On the lower tray of a delivery robot, goods must not slide off the rear end. The tray's floor is a steel sheet 2.28 mm thick and 424.7 mm wide, with rear corners of 12.3 mm radius. On each flank a clamp holds the tray down; its rear face lies 58.3 mm ahead of the floor's rear edge. This part closes the rear and both flanks up to those clamps. It has to stop crates and spilt liquid, and people will pull on its top edge with up to 100 N. One per robot, 100 a year, indoors, touched by hands all day.

One strip bent to a U closes three sides without a seam at the corners, where hands and crates rub. It is laser cut from 2.66 mm DC01 sheet, bent twice, welded to the floor and painted with it.

- The outer corner radius is 15 mm, so the inside fits the floor's 12.3 mm.
- The height is 35 mm, with the lower edge level with the floor's underside. That leaves a lip of 32.7 mm.
- Each leg is 60.5 mm long over the rear face and ends about 0.5 mm short of its clamp, so the clamp seats on the floor and not on the rim's end. Left open, these two 0.5 mm gaps let spilt liquid out, from the floor up. So once the clamps sit tight on the floor, each gap is closed with a bead of silicone sealant that runs on along the clamp's foot. A clamp that is taken off later needs a new bead.
- A pull of 100 N on the top edge, spread over 100 mm, bends the foot with 3,270 / 118 = 28 MPa.
- The edges of the top and of the legs' ends are rounded to 0.5 mm before the rim is welded and painted. Left square, as the laser cuts them, they can cut a hand that pulls there.

The part in build123d (millimetres):

```python
"""Rear rim."""

import math
from build123d import *

TRAY_X, TRAY_L, TRAY_W, TRAY_H, TRAY_R = 20, 600, 430, 35, 15
RIM = 2.66
EDGE_ROUND = 0.5  # hands pull on the top edge
POST_X = 173
POST_L = 56
POST_GAP = 0.5  # also left between leg and clamp, and sealed there with silicone
CLAMP_L = 18


def bent_section(path, thickness, radius, on=Plane.XZ):
    """The section of a strip whose middle runs along the path, with bends of that inside radius."""
    with BuildSketch(on) as sketch:
        with BuildLine():
            FilletPolyline(*path, radius=radius + thickness / 2)
            offset(amount=thickness / 2, kind=Kind.INTERSECTION, side=Side.BOTH, closed=True)
        make_face()
        for end, before in ((path[0], path[1]), (path[-1], path[-2])):
            with Locations(Location(end, math.degrees(math.atan2(end[1] - before[1], end[0] - before[0])))):
                Rectangle(thickness, 2 * thickness, align=(Align.MIN, Align.CENTER), mode=Mode.SUBTRACT)
    return sketch.sketch


REAR_LEG = TRAY_L / 2 - TRAY_X - POST_X - POST_L / 2 - CLAMP_L - POST_GAP


def rim_path(leg):
    """The middle of a U-shaped rim; the origin lies on the outside of its base."""
    return [(-leg, -(TRAY_W - RIM) / 2), (-RIM / 2, -(TRAY_W - RIM) / 2), (-RIM / 2, (TRAY_W - RIM) / 2), (-leg, (TRAY_W - RIM) / 2)]


leg = REAR_LEG

with BuildPart() as rim:
    extrude(bent_section(rim_path(leg), RIM, TRAY_R - RIM, Plane.XY), amount=TRAY_H, dir=(0, 0, 1))
    top, ends = rim.faces().sort_by(Axis.Z)[-1].edges(), rim.edges().filter_by(Axis.Z).group_by(Axis.X)[0]
    fillet([*top, *ends], EDGE_ROUND)

result = rim.part
```
